A plastic cable cover has to be screwed to a round pressure hull that can't be drilled. Give its screws something to bite on.

The hull is anodised aluminium with a radius of 73.65 mm. Measured from its axis, the cover's two pillars end at 80 mm. They are 8 mm across and stand 13 mm either side of the cover's centreline. Two M3 countersunk screws pass through them and end at 74 mm. Nothing else holds the cover down, and at one end it reaches 90 mm past them. Inside, the cover is 38.6 mm wide, and about 22 mm of its length is free for you there.

Flow loads are a few newtons; count on a 100 N pull when someone grabs the cover. The space floods with sea water. 80 a year.

The piece must be bonded, since the hull can't be drilled, so it needs area and a close fit to the curve. A small block does it: 38 mm wide and 20 mm long, with its underside milled to the hull's radius. That gives about 760 mm² of glue, and a 100 N pull straight over the block is only 0.13 MPa. At the cover's far end, 90 mm away, the same pull also tips the block along its 20 mm length: 9,000 N mm on 38 x 20² / 6 = 2,530 mm³ adds 3.6 MPa at the glue's edge. That makes 3.7 MPa, and a toughened epoxy on anodised aluminium holds several times as much.

Its flat top lies at 80 mm, where the pillars land. The block is 6.35 mm thick in the middle and thicker towards the sides. Two M3 threads go right through, 13 mm either side of centre. The screws engage over 6 mm, twice their diameter, and stop about 1.5 mm above the hull.

I saw it from 6061-T6 flat bar, mill the saddle, tap it and anodise it. Being aluminium like the hull, it starts no corrosion between the two.

The part in CadQuery (millimetres):

```python
"""Fairing foot. Takes the fairing's screws"""

import cadquery as cq

HULL_R = 147.3 / 2
ARRAY_R = 80
BRACKET_W = 38
BRACKET_HOLE_X = 13
FAIRING_FOOT_L = 20
BRACKET_HOLES = [(BRACKET_HOLE_X, 0), (-BRACKET_HOLE_X, 0)]


def saddle(piece):
    """Cuts the hull's curve into a piece that sits on it."""
    return piece.cut(cq.Workplane("XZ").circle(HULL_R).extrude(300, both=True))


length = FAIRING_FOOT_L
m = 3

block = (
    cq.Workplane("XY", origin=(0, 0, ARRAY_R - 12))
    .box(BRACKET_W, length, 12, centered=(True, True, False))
    .faces(">Z")
    .workplane()
    .pushPoints(BRACKET_HOLES)
    .hole(m)
)

result = saddle(block)
```
